- A skateboard truck's axle: one wheel at each end, the middle held in an aluminium hanger that is poured round it.
- Datum: mid-length. The hanger's end faces lie at 74.5 mm each way.
- Each wheel runs on two 608 bearings with 8 mm bores, which must slide on by hand.
- Washers, bearings and spacer reach 100.1 mm. A 5/16-24 UNF lock nut, 8.4 mm high, clamps them there.
- It may neither turn nor creep in the hanger when the nuts are tightened.
- Load: up to 1,500 N on one wheel, centred at 87.3 mm.
- It must survive the pour, then rain and road grit.
- 20,000 a year; total length no more than 250 mm.

With the load 12.8 mm outside the hanger, the bending is 19.2 N m. On a 7.94 mm shaft that is 390 MPa, so the axle is 42CrMo4, hardened.

The shank is ground to 7.94 mm after hardening and slides into the 8 mm bearings with little play. The middle 60 mm stays at 8.2 mm and is knurled, so the cast aluminium locks round it; it is drawn as a plain cylinder.

At 220 mm long, each end stands 1.5 mm past its nut, so the locking ring grips fully. The 0.6 mm end chamfers help the nuts start. Nickel plating resists rust and survives the pour, where zinc would melt.

The model, in FreeCAD:

```python
"""Axle."""

import FreeCAD as App
import Part
from FreeCAD import Vector

AXLE_D = 7.94
AXLE_L = 220
AXLE_WIRE, AXLE_KNURL = 8.2, 60  # the knurled middle stays at the wire's size

# The knurl in the middle, which keys it into the casting, is drawn plain
axle = Part.makeCylinder(AXLE_D / 2, AXLE_L, Vector(0, 0, -AXLE_L / 2))
rims = [e for e in axle.Edges if isinstance(e.Curve, Part.Circle)]
axle = axle.makeChamfer(0.6, rims)
knurl = [
    Part.makeCylinder(AXLE_WIRE / 2, AXLE_KNURL / 2, Vector(0, 0, z))
    for z in (-AXLE_KNURL / 2, 0)
]

result = axle.fuse(knurl)
Part.show(result)
```
